- Brings the light of a status LED to the front of a laboratory detector. It shows green, red or, with both chips lit, yellow; the colour should look even.
- Datum: centre of the opening, on the outer face of the top cover's front wall.
- The opening is 11.2 mm wide and 4.2 mm high, through a 2.5 mm wall. The pipe is held there only.
- The LED is 3 mm across and lies on the same axis. Its tip is 63.7 mm behind the datum, fixed to another part.
- The top cover is lowered into place with the pipe already in it, so the pipe comes down in front of the LED.
- The cover's roof is 4 mm above the axis.
- It carries its own weight only, in rooms of 4 to 55 °C.
- 1,500 a year.

A straight bar of clear polycarbonate, 11 × 4 × 62 mm, fills the opening with 0.1 mm all round for the bond. It ends about 1.8 mm short of the LED, so it can't strike it when the top cover comes down.

The length also mixes the colours. A ray that enters at 20° runs at 12.5° inside and drifts 62 × tan 12.5° = 14 mm sideways. That is more than the bar's width, so red and green overlap before they reach the face.

Held at the front only, the bar is a 59.5 mm cantilever of 3.3 g. It sags 0.032 N × 59.5³ / (8 × 2300 × 59) = 0.006 mm, so it needs no second support.

It is injection moulded and parted at half its thickness, with 1° of draft each way. Both halves are then alike, and the bar fits either way up and either end first.

CAD program (FreeCAD, mm):

```python
"""Status pipe."""

import math

import FreeCAD as App
import Part
from FreeCAD import Vector

DRAFT = 1
STATUS_W = 11
STATUS_H = 4
STATUS_L = 62


def about(middle, size):
    return middle - size / 2, middle + size / 2


def rect(u, v, z):
    (u0, u1), (v0, v1) = sorted(u), sorted(v)
    return Part.makePolygon([
        Vector(u0, v0, z),
        Vector(u1, v0, z),
        Vector(u1, v1, z),
        Vector(u0, v1, z),
        Vector(u0, v0, z),
    ])


def prism(u, v, depth, draft=0):
    """A rectangle extruded from the XY plane, narrowing by the draft."""
    inset = abs(depth) * math.tan(math.radians(draft))
    (u0, u1), (v0, v1) = sorted(u), sorted(v)
    base = rect(u, v, 0)
    end = rect((u0 + inset, u1 - inset), (v0 + inset, v1 - inset), depth)
    return Part.makeLoft([base, end], True, True)


lower, upper = [
    prism(about(0, STATUS_W), (0, STATUS_L), up * STATUS_H / 2, DRAFT)
    for up in (-1, 1)
]
pipe = lower.fuse(upper).removeSplitter()

result = pipe
Part.show(result)
```
